A draw-wire sensor measures how far a glass lifter's boom is extended, and its wire needs an anchor on the tail of the innermost boom tube; 120 a year. That tube is 120 mm deep and 80 mm wide, with 8 mm walls. The wire runs parallel to it at mid depth, 36 mm to one side of its axis, in line with the wall. With the boom drawn in, the tube's tail is 170 mm ahead of a closing plate with a 76 × 60 mm hand hole centred on the wire. The fitter must hook the wire's clip on through that hole. The anchor feels only the wire's light spring pull and travels 1,550 mm inside the boom.

Reach decides the length. If the eye sat at the tube's end, the fitter would have to hook the clip 170 mm inside the boom. A lug 130 mm long brings the eye, 118 mm from the weld, to 52 mm inside the hand hole, while its tip stays 40 mm clear of the plate.

It is S355, laser-cut and welded to the tube. The 6 mm thickness fits within the 8 mm wall that it continues, so it needs no bracket to line up with the wire. The load is small, so the 30 mm width is ample. A 6.6 mm hole takes the clip, and the free corners are rounded to 12 mm for the fitter's fingers.

CAD program (CadQuery, mm):

```python
"""Wire lug. With the boom drawn in, its eye lies just behind the hand hole."""

import cadquery as cq

CLEAR = {3: 3.2, 4: 4.5, 6: 6.6, 8: 9, 10: 11, 12: 13.5, 16: 17.5, 20: 22}
WIRE_LUG = (130, 30, 6)
WIRE_EYE = 118

length, wide, t = WIRE_LUG
result = (
    cq.Workplane("XY")
    .box(length, wide, t, centered=(False, True, False))
    .translate((-length, 0, 0))
    .edges("|Z and <X")
    .fillet(12)
    .cut(cq.Workplane("XY").center(-WIRE_EYE, 0).circle(CLEAR[6] / 2).extrude(t))
)
```
